Inside a sealed worm gearbox, a 32 mm gearmotor needs a mount that holds it in line with the worm and takes its torque. 180 a year. Datum: the motor's axis and its front face.

- Motor: 15.95 mm register, 2 mm long; 8 mm shaft; two M3 threads, 6 deep, 13 mm to each side of the axis.
- Torque: 10.6 N m at stall, either way.
- Gearbox floor: 17.6 mm to one side of the axis, with two countersunk M3 holes, 4 mm ahead of the motor's face and 8 mm above and below the axis.
- Gearbox cover: 17.6 mm to the other side; it must close freely.
- A wall stands 9 mm ahead of the motor's face.
- Free height: 16.5 mm above and below the axis.
- Grease all round, no weather.

A mount in a 9 mm gap has to be a plate. I mill it from 6061-T6, 8 mm thick, which leaves 1 mm to the wall ahead. Grease protects it, so it stays bare.

A reamed 16 mm hole takes the motor's register and centres it on the worm. The two motor screws are countersunk, since any head standing proud by more than 1 mm would meet the wall. At stall each takes 10.6 N m / 26 mm = 410 N across.

One edge bears on the gearbox floor and has two M3 threads, 6 deep. The block is 25 mm high and its corners are rounded by 1 mm, so it tips about an edge 11.5 mm from the axis. The far screw, 19.5 mm from that edge, sees at most about 545 N. The opposite edge stops 0.4 mm short of the cover, so the cover seats on its joint and not on the block.

The model, in FreeCAD:

```python
"""Motor block, drawn from the gearbox's output axis.

The motor's axis runs along x at y = 0, z = 47. Its front face lies at x = -48, and the gearbox floor on the -y side.
"""

import FreeCAD as App
import Part
from FreeCAD import Vector

BOX_SPLIT = 17.6
WORM_Z = 47
GEARMOTOR_X = -48
X = Vector(1, 0, 0)
Y = Vector(0, 1, 0)
Z = Vector(0, 0, 1)
PITCH = {2: 0.4, 3: 0.5, 4: 0.7, 5: 0.8, 6: 1.0, 8: 1.25, 12: 1.5, 16: 1.5, 30: 1.0}
CLEAR = {2: 2.4, 3: 3.4, 4: 4.5, 5: 5.5, 6: 6.6, 8: 9.0}


def bore(points, into, *profile):
    """Holes with a profile of (diameter, depth) corners."""
    corners = [Vector(d / 2, 0, z) for d, z in [(0, 0), *profile]]
    if profile[-1][0] > 0:
        corners.append(Vector(0, 0, profile[-1][1]))
    face = Part.Face(Part.makePolygon(corners + corners[:1]))
    tool = face.revolve(Vector(0, 0, 0), Z, 360)
    turn = App.Rotation(Z, into)
    return [tool.transformed(App.Placement(point, turn).toMatrix()) for point in points]


def tap(points, into, size, depth):
    """Blind threads; the core hole goes two pitches deeper."""
    core, end = round(size - PITCH[size], 1), depth + 2 * PITCH[size]
    return bore(points, into, (size, 0), (size, depth), (core, depth), (core, end), (0, end + 0.3 * core))


def sink(points, into, size, depth):
    """Clearance holes for ISO 10642 heads."""
    head = round(2.24 * size + 0.1, 1)
    return bore(points, into, (head, 0), (CLEAR[size], (head - CLEAR[size]) / 2), (CLEAR[size], depth))


MOTOR_BLOCK_SCREWS = [Vector(GEARMOTOR_X + 4, -BOX_SPLIT, z) for z in (WORM_Z - 8, WORM_Z + 8)]
GEARMOTOR_SCREWS = [Vector(GEARMOTOR_X + 8, y, WORM_Z) for y in (-13, 13)]

block = Part.makeBox(8, 2 * BOX_SPLIT - 0.4, 25, Vector(GEARMOTOR_X, -BOX_SPLIT, WORM_Z - 12.5))
block = block.makeFillet(1, [e for e in block.Edges if abs(e.BoundBox.XLength - 8) < 0.01])

holes = [Part.makeCylinder(8, 8, Vector(GEARMOTOR_X, 0, WORM_Z), X)]
holes += sink(GEARMOTOR_SCREWS, -X, 3, 8)
holes += tap(MOTOR_BLOCK_SCREWS, Y, 3, 6)

result = block.cut(holes)
Part.show(result)
```
